Two gripper jaws slide in line on balls, between zinc housing walls too soft for the balls to run on. This part is the fixed track in one wall. Positions are from the middle of the gripper and from the floor of the seat milled for it.

- Balls: 3 mm, centres 2.5 mm above the seat floor, to be held at 45° both upward and downward.
- Each jaw has one row of five. Over the stroke the ball centres cover 5.1 to 23.4 mm on either side of the middle.
- The ball cages come down to 2.0 mm above the floor.
- The seat can be up to 56 mm long. Its bottom corners keep a 0.5 mm radius.
- Load: about 320 N a row square to the floor, with up to 397 N along the wall's height at rest.
- Screws with disc springs draw the walls onto the balls. They set the fit of the jaws, and take up small errors in the track's height above the floor.
- 10,000 a year.

Point contacts would dent zinc, so the track is a separate strip of hardened 100Cr6. Its section is the same from end to end. It can be sawn from flat bar, grooved, hardened and then ground in gangs in straight passes, which keeps the height accurate enough for the disc springs to take up the rest without sorting.

The strip is 53 mm long, 3.1 mm beyond the outermost ball centre at each end. At 1.9 mm thick it stays 0.1 mm below the cages. The groove is a pointed arch of two 1.59 mm radii, so each ball touches both flanks at 45°, and just under 1 mm of steel is left behind it. A width of 4.2 mm leaves a land of about 0.7 mm on each side.

The two back edges have 0.7 mm chamfers. Without them the strip would ride up on the seat's 0.5 mm corner radii, and the jaws would bind. Bonding is enough to hold it, as the balls press it into its seat.

CAD program (CadQuery, mm):

```python
"""Track rail. A hardened strip with the groove for both jaws' balls. Its back lies on Z = 0 and its groove opens toward -Z, so heights above the seat's floor are negative here."""

from math import cos, radians, sin
import cadquery as cq

BALL_D = 3
BALL_DEPTH = 6.3  # like SEAT_DEPTH, from the joint between the housing's halves: the ball centres lie 2.5 above the seat's floor
RACE_R, CONTACT_ANGLE = 0.53 * BALL_D, 45  # pointed-arch groove: each ball bears at two points here, and at two in the jaw's groove
PRELOAD = 0.002  # what a contact yields under the load of 320 N a row
TRACK_LENGTH, TRACK_WIDTH, TRACK_THICK, TRACK_CHAMFER = 53, 4.2, 1.9, 0.7
SEAT_DEPTH = 8.8


def raceway(length):
    """A ball groove that lies toward +Z from the ball's centre: a pointed arch of two arcs, extruded along X."""
    offset, angle = RACE_R - BALL_D / 2 + PRELOAD, radians(CONTACT_ANGLE)
    upper, lower = (
        cq.Workplane("ZY")
        .center(-offset * cos(angle), side * offset * sin(angle))
        .circle(RACE_R)
        .extrude(length / 2, both=True)
        for side in (1, -1)
    )
    return upper.intersect(lower)


track = (
    cq.Workplane("XY", origin=(0, 0, -TRACK_THICK))
    .box(TRACK_LENGTH, TRACK_WIDTH, TRACK_THICK, centered=(True, True, False))
    .faces(">Z")
    .edges("|X")
    .chamfer(TRACK_CHAMFER)
    .cut(raceway(TRACK_LENGTH).translate((0, 0, BALL_DEPTH - SEAT_DEPTH)))
)

result = track
```
